Top platform of a robot car: it carries a servo, the cells and 0.3 kg of learners' parts on M3 screws. Learners also lift the loaded car, 13 N, by any edge of it.

Datum: centre, x left, y rearward.
- Posts below, M3, at (±40, ±60).
- Servo: body 20 x 40 mm, centred at (0, -29.5) and reaching down through the platform. A lead grommet stands 2 mm out at its front. Its M3 posts use holes at x = ±5, 24.25 mm before and behind that centre.
- Cell holder: lies on top, rear edge at y = 57. Its leads go down just behind that edge. Their plug, 6.9 x 4.9 mm, passes before the holder is fitted, beside 0.7 mm of rubber trim.
- Sensor lead: passes down at (-47, -5), plug 7.6 x 2.5 mm.
- Tyres reach x = ±84 and y = ±98.5; stay inside them.

3,000 a year, for classrooms.

Lifting sets the strength. The plate is 150 x 180 mm with 20 mm corners, inside the tyres all round, so a corner stands 38 mm from its post. 13 N there gives 494 N mm. If a strip only 30 mm wide bears it, 1.5 mm sheet sees 50 MPa beside the screw hole. Nothing is bent, so I can take hard 6061-T6, with a yield near 275 MPa, and keep the rest for rough handling. It is laser cut, deburred and powder coated.

The servo's window is 21 x 42 mm: the body's 40 mm plus the grommet, so the servo can swing in lead first. All four ear positions are drilled, for either diagonal pair of posts.

The rear slot is 42 x 9 mm. It passes the plug beside the trim, and the part behind the holder stays open for the leads. Two side slots of 55 x 6.5 mm flank the servo; the right one takes the sensor lead. Forty 3.2 mm holes, in slanting rows at the corners and short rows at the edges, take M3 parts. A 7 mm hole lies on the centre line.

CAD program (OpenSCAD, mm):

```openscad
// Deck.

$fn = 96;

SHEET = 1.5;
M3_CLEAR = 3.4;
SPARE_HOLE = 3.2;
POST_X = 40;
POST_Y = 60;
DECK_W = 150;
DECK_L = 180;
DECK_R = 20;
ROW_PITCH = 8.3;
SIDE_ROW_X = 63;
END_ROW_Y = 79.5;
SLANT_START = [65, 59];
SLANT_ANGLE = 30;
SLANT_PITCH = 8.2;
SLANT_HOLES = 7;
DECK_SLOT_W = 6.5;
SIDE_SLOT_L = 55;
SIDE_SLOT_X = 47;
SIDE_SLOT_Y = -11.5;
REAR_SLOT = [42, 9];  // the slot passes the pack's plug
REAR_SLOT_Y = 57;
DECK_HOLE_D = 7;
DECK_HOLE_Y = 30;
SERVO_WINDOW = [21, 42];  // a standard servo swings into it, lead first
WINDOW_R = 0.8;
SERVO_Y = -29.5;
EAR_HOLES = [10, 48.5];
SIDES = [1, -1];

function corners(x, y) = [for (sx = SIDES, sy = SIDES) [sx * x, sy * y]];

function row(ways, pitch) = [for (k = [0 : ways - 1]) (k - (ways - 1) / 2) * pitch];

slant = [for (k = [0 : SLANT_HOLES - 1])
    SLANT_START + k * SLANT_PITCH * [-cos(SLANT_ANGLE), sin(SLANT_ANGLE)]];
spares = [
    for (p = slant) each corners(p.x, p.y),
    for (side = SIDES, y = row(3, ROW_PITCH)) [side * SIDE_ROW_X, y],
    for (side = SIDES, x = row(3, ROW_PITCH)) [x, side * END_ROW_Y]
];

module rounded_rectangle(size, r) {
    offset(r = r)
        square([size.x - 2 * r, size.y - 2 * r], center = true);
}

module slot(length, width) {
    hull()
        for (side = SIDES)
            translate([side * (length - width) / 2, 0])
                circle(d = width);
}

module holes(places, d) {
    for (p = places)
        translate(p)
            circle(d = d);
}

linear_extrude(height = SHEET)
    difference() {
        rounded_rectangle([DECK_W, DECK_L], DECK_R);

        holes(spares, SPARE_HOLE);
        holes(corners(POST_X, POST_Y), M3_CLEAR);
        for (side = SIDES)
            translate([side * SIDE_SLOT_X, SIDE_SLOT_Y])
                rotate(90)
                    slot(SIDE_SLOT_L, DECK_SLOT_W);
        translate([0, REAR_SLOT_Y])
            slot(REAR_SLOT.x, REAR_SLOT.y);
        translate([0, DECK_HOLE_Y])
            circle(d = DECK_HOLE_D);
        translate([0, SERVO_Y]) {
            rounded_rectangle(SERVO_WINDOW, WINDOW_R);
            holes(corners(EAR_HOLES.x / 2, EAR_HOLES.y / 2), M3_CLEAR);
        }
    }
```
